A gripper needs 1,500 of these a year: rods that carry the motion of a lifting spider down to a finger holder, with their two pivot axes parallel and 52 mm apart. Both pivots are 4 mm pins running dry in pairs of flanged plastic bushes, 5.5 mm outside and 4 mm long, with flanges 9.5 mm across and 0.75 mm thick. The upper end hangs in a fork with a 10 mm gap, and the lower end is guided in a slot 8.7 mm wide; the load is up to 120 N in tension and 90 N in compression, when one finger alone is blocked.

The lower slot sets the width. Two flanges take 1.5 mm of its 8.7 mm, so a 7 mm link leaves 0.1 mm each side for guidance. In the upper fork the same width floats freely.

Each eye is 9 mm across round a 5.5 mm bore. Its net section is 3.5 × 7 mm, and 120 N gives only 4.9 MPa there, so the bush decides the eye's size, not the load. The shank is 5 mm wide. Buckling is no concern at 90 N: π² × 69,000 × 73/52² gives about 18 kN, and the metal would yield before that.

I profile it from 6061-T6 flat bar and ream both eyes in the same set-up, which keeps their axes parallel and the 52 mm true. That matters because any difference between three links shows up several times larger at the fingertips. The bores are chamfered to lead the bushes in.

The part in build123d (millimetres):

```python
"""Link."""

from build123d import *

LEAD_IN = 0.3  # chamfer of the bores
EDGE = 0.3  # broken edge of milled pieces
EYE_D, EYE_BORE, EYE_W = 9, 5.5, 7
LINK_LEN, LINK_W, LINK_BLEND = 52, 5, 4


def rims(part, diameter):
    """The round edges of that diameter."""
    return part.edges().filter_by(GeomType.CIRCLE).filter_by(lambda e: e.is_closed and abs(2 * e.radius - diameter) < 1e-4)


def side_edges(part):
    """The outlines of the two flat sides of a profile."""
    faces = part.faces().filter_by(Plane.XZ).sort_by(Axis.Y)
    return faces[0].outer_wire().edges() + faces[-1].outer_wire().edges()


def link_outline():
    with BuildSketch() as outline:
        Rectangle(LINK_W, LINK_LEN, align=(Align.CENTER, Align.MIN))
        with Locations((0, 0), (0, LINK_LEN)):
            Circle(EYE_D / 2)
        fillet(outline.vertices().filter_by(lambda v: abs(abs(v.X) - LINK_W / 2) < 1e-4), LINK_BLEND)
    return outline.sketch


with BuildPart() as link:
    extrude(Plane.XZ * link_outline(), amount=EYE_W / 2, both=True)
    chamfer(side_edges(link), EDGE)
    with Locations(Plane.XZ):
        with Locations((0, 0), (0, LINK_LEN)):
            Hole(EYE_BORE / 2)
    chamfer(rims(link, EYE_BORE), LEAD_IN)

result = link.part
```
